Design the sliding catch that holds a prosthetic arm on its wearer's liner pin. The pin is 7 mm across with ratchet teeth 0.8 mm deep, and comes up from below. It must click past the catch by itself, then hang 115 N on it. The teeth are 2 mm apart, each with a flat underside and 0.7 mm of straight root below it.

Take the pin's axis as the datum. The catch slides crosswise in a tunnel 16.5 mm wide and 2.5 high, which ends 11.5 mm behind the axis. A coil spring 4.4 mm across pushes on its rear end, 9.5 mm behind the axis, toward the outside. A fixed upright 3 mm dowel, 21 mm in front of the axis, must keep the catch in and let it move 2 mm. The wearer releases it with a fingertip at the collar's outside, 35.5 mm from the axis, where nothing may stand out. There's a pocket there, 18 mm wide, for whatever the finger presses. It runs from 1 mm below the tunnel's floor to 11.5 mm above it, and in to 30 mm from the axis. From there to the tunnel, the opening through the collar is as wide and reaches 3.5 mm above that floor. Sweat and wash water get in. 50 a year.

A thin flat catch with a push face is a sheet metal job: 2 mm stainless 304, laser cut and bent once. It resists sweat, and it slides in the 2.5 mm tunnel with room for dirt.

The pin passes through an 8.5 mm hole set 1.85 mm off the axis, so the spring holds one edge against the tooth's root. The edge then covers the full 0.8 mm of tooth, about 4.3 mm² in all, and 115 N gives 27 MPa. The hole's underside is countersunk 1.6 mm deep, so the rising pin pushes the catch aside. A 0.4 mm land is left at the top.

The outer end is bent up into a button 16 mm wide and 10.5 high. Its face stands 34.4 mm from the axis, just inside the collar's skin. A slot 3.25 mm wide runs over the dowel. Its inner end stops the catch at rest, and its length leaves the 2 mm of travel free.

CAD program (CadQuery, mm):

```python
"""Shuttle. z = 0 is its underside, and the pin's axis is at x = 0"""

import cadquery as cq

LINER_PIN_D = 7
TOOTH_DEEP = 0.8
LOCK_PLAY = 0.25
SHUTTLE_WIDE = 16
SHUTTLE_THICK = 2
SHUTTLE_TRAVEL = 2
SHUTTLE_BITE = 0.3
SHUTTLE_TAIL, SHUTTLE_END, SHUTTLE_HIGH, SHUTTLE_BEND_R, SHUTTLE_CORNER_R = -9.5, 34.4, 10.5, 2, 2  # the bent end is the button, flush in the collar
SHUTTLE_HOLE_D, SHUTTLE_LEAD = 8.5, 1.6
SHUTTLE_HOLE_X = SHUTTLE_HOLE_D / 2 - (LINER_PIN_D / 2 - TOOTH_DEEP - SHUTTLE_BITE)
DOWEL_D = 3
DOWEL_X = 21
SHUTTLE_SLOT = (DOWEL_X + LOCK_PLAY / 2, DOWEL_X + SHUTTLE_TRAVEL + LOCK_PLAY, DOWEL_D + LOCK_PLAY)  # first and last centre, width

inner, (first, last, wide) = SHUTTLE_END - SHUTTLE_THICK, SHUTTLE_SLOT
outer_r = SHUTTLE_BEND_R + SHUTTLE_THICK

shuttle = (
    cq.Workplane("XZ")
    .moveTo(SHUTTLE_TAIL, 0)
    .lineTo(SHUTTLE_END - outer_r, 0)
    .tangentArcPoint((SHUTTLE_END, outer_r), relative=False)
    .lineTo(SHUTTLE_END, SHUTTLE_HIGH)
    .lineTo(inner, SHUTTLE_HIGH)
    .lineTo(inner, SHUTTLE_THICK + SHUTTLE_BEND_R)
    .tangentArcPoint((inner - SHUTTLE_BEND_R, SHUTTLE_THICK), relative=False)
    .lineTo(SHUTTLE_TAIL, SHUTTLE_THICK)
    .close()
    .extrude(SHUTTLE_WIDE / 2, both=True)
    .edges("(|X and >Z) or (|Z and <X)")
    .fillet(SHUTTLE_CORNER_R)
    .faces("<Z")
    .workplane(origin=(SHUTTLE_HOLE_X, 0, 0))
    .cskHole(SHUTTLE_HOLE_D, SHUTTLE_HOLE_D + 2 * SHUTTLE_LEAD, 90, depth=SHUTTLE_THICK)
)
slot = (
    cq.Workplane("XY", origin=((first + last) / 2, 0, 0))
    .slot2D(last - first + wide, wide)
    .extrude(SHUTTLE_THICK)
)

result = shuttle.cut(slot)
```
